On each of a robot's four flippers, an M10 button-head screw pulls two aluminium cheeks onto the frame between them. We want a piece between the screw's head and the outer cheek that spreads the clamping force, so that the cheek isn't marked each time the flipper is taken apart.

Measured from the cheek's outer face: the cheek ends in a disc 38 mm across with a 10.1 mm hole in its centre. The screw's head is 17.5 mm across and 5.5 high. The track's outer edge is 16 mm further out, and nothing may stand beyond it. The screw is 45 mm long and must also pass 30 mm of cheeks and frame and fill an 8.4 mm nut. Clamping force is about 15 kN.

The place is exposed to mud, kerbs and door frames. We need 320 a year.

A plain thick ring does this. Under the bare head, 15 kN would press on 160 mm² of cheek, or 94 MPa. Through a ring 5 mm thick the force spreads at about 45° from 17.5 to 27.5 mm, so the ring is 30 mm across and the cheek sees about 30 MPa.

With 5 mm the screw passes 35 mm, fills the nut and shows 1.6 mm of thread. Ring and head together stand 10.5 mm proud, inside the 16 allowed.

The outer edge has a 2 mm chamfer, so that it slides off a door frame. The bore is 10.5 mm, an easy fit on the screw. It is turned from 6061-T6 bar in one chucking and painted against the weather.

CAD program (CadQuery, mm):

```python
"""Pivot cap."""

import cadquery as cq

result = (
    cq.Workplane("XY")
    .circle(15)
    .extrude(5)
    .faces(">Z")
    .chamfer(2)
    .faces(">Z")
    .workplane()
    .hole(2 * 5.25)
)
```
